This is the right-hand crank of a leg trainer; 150 a year. It turns the patient's foot and backs a plastic disc that hides it.

Datum: shaft axis and the crank's outer face. The shaft ends in a square taper, 12.7 mm across at the outer face and widening inward at 2 degrees a side; an M8 screw with a 21 mm washer draws the crank on. Pedals have a right-handed 9/16-20 thread and must fit at radii of 40, 70 and 120 mm. The disc is 310 mm across and needs support near its rim. It lies on the outer face from a radius of 108 mm outward; its middle stands up to 2 mm clear. Behind the disc there is room out to a radius of 139 mm, and 17.5 mm inward of the outer face, where the bearing housing begins.

Worst load: 1000 N downward, 104 mm outboard of the outer face, with the crank at any angle. The drive adds 20 Nm. Clinics must be able to take the crank off.

The hard case is the crank standing upright: the load's offset then bends it across its thickness. In an arm 32 mm wide, the empty pedal hole at 40 mm leaves 17.7 mm of metal. With 15.88 mm plate that section sees 112 Nm on 0.74 cm³, or 150 MPa. With 9.53 mm plate it would see about 400 and yield, even in S355.

The outline is plasma-cut, so the disc's supports cost no extra piece. Three arms 11 mm wide run out to blind M4 threads at 116 mm radius, and the crank's own arm backs the fourth side. Its tip ends at 136 mm.

The square is broached from a 13 mm pilot hole, and the three pedal holes are tapped through. A taper that has been drawn tight won't come off by hand, so two M6 threads, 17 mm either side of the axis, take a bridge puller. The hub is 48 mm across to leave metal round them. It is painted black.

The model, in CadQuery:

```python
"""Leg crank. The crank lies behind the disc. z = 0 is its inner face; the outer face, the brief's datum, is at z = 15.88."""

import math
import cadquery as cq

LEG_CRANK_T = 15.88
PITCH = {3: 0.5, 4: 0.7, 5: 0.8, 6: 1, 8: 1.25, 10: 1.5}
PEDAL_R, SPARE_PEDAL_R, LEG_CRANK_W = 70, (40, 120), 32
PEDAL_HOLES = [(r, 0) for r in (PEDAL_R, *SPARE_PEDAL_R)]
DISC_SCREW_R = 116
TAPER_SQUARE, TAPER_PILOT, TAPER, TAPER_L = 12.7, 13, 2, LEG_CRANK_T
PULLER_R = 17
PULLER_THREAD = 6
SPINDLE_THREAD = 14.29


def polar(r, angle, centre=(0, 0)):
    return centre[0] + r * math.cos(math.radians(angle)), centre[1] + r * math.sin(math.radians(angle))


def circle_of(r, count, start=0):
    return [polar(r, start + 360 * k / count) for k in range(count)]


def blind_thread(d, depth):
    """A tapped blind hole from z = 0 down: the thread, the drill's run-on and its point."""
    core, floor = round(d - PITCH[d], 1) / 2, depth + 3 * PITCH[d]
    return (
        cq.Workplane("XZ")
        .polyline([(0, 0), (d / 2, 0), (d / 2, -depth), (core, -depth), (core, -floor), (0, -floor - 0.6 * core)])
        .close()
        .revolve(360, (0, 0), (0, 1))
    )


def taper_half(depth):
    """Half the square's width, so deep from a crank's outer end."""
    return TAPER_SQUARE / 2 + depth * math.tan(math.radians(TAPER))


def taper_hole():
    """A crank's square, with its wide end at z = 0."""
    square = cq.Workplane("XY").rect(2 * taper_half(TAPER_L), 2 * taper_half(TAPER_L)).extrude(TAPER_L, taper=TAPER)
    return square.union(cq.Workplane("XY").circle(TAPER_PILOT / 2).extrude(TAPER_L))


crank = cq.Workplane("XY").circle(24).extrude(LEG_CRANK_T)
crank = crank.union(
    cq.Workplane("XY")
    .center(SPARE_PEDAL_R[1] / 2, 0)
    .slot2D(SPARE_PEDAL_R[1] + LEG_CRANK_W, LEG_CRANK_W)
    .extrude(LEG_CRANK_T)
)
arm = cq.Workplane("XY").center(DISC_SCREW_R / 2, 0).slot2D(DISC_SCREW_R + 11, 11).extrude(LEG_CRANK_T)
for angle in (90, 180, 270):
    crank = crank.union(arm.rotate((0, 0, 0), (0, 0, 1), angle))

crank = crank.cut(taper_hole())
crank = (
    crank.faces(">Z").workplane(origin=(0, 0, 0))
    .pushPoints(PEDAL_HOLES)
    .hole(SPINDLE_THREAD)
    .faces(">Z").workplane(origin=(0, 0, 0))
    .pushPoints(circle_of(PULLER_R, 2, 90))
    .hole(PULLER_THREAD)
)
for x, y in circle_of(DISC_SCREW_R, 4)[1:]:
    crank = crank.cut(blind_thread(4, 8).translate((x, y, LEG_CRANK_T)))

result = crank
```
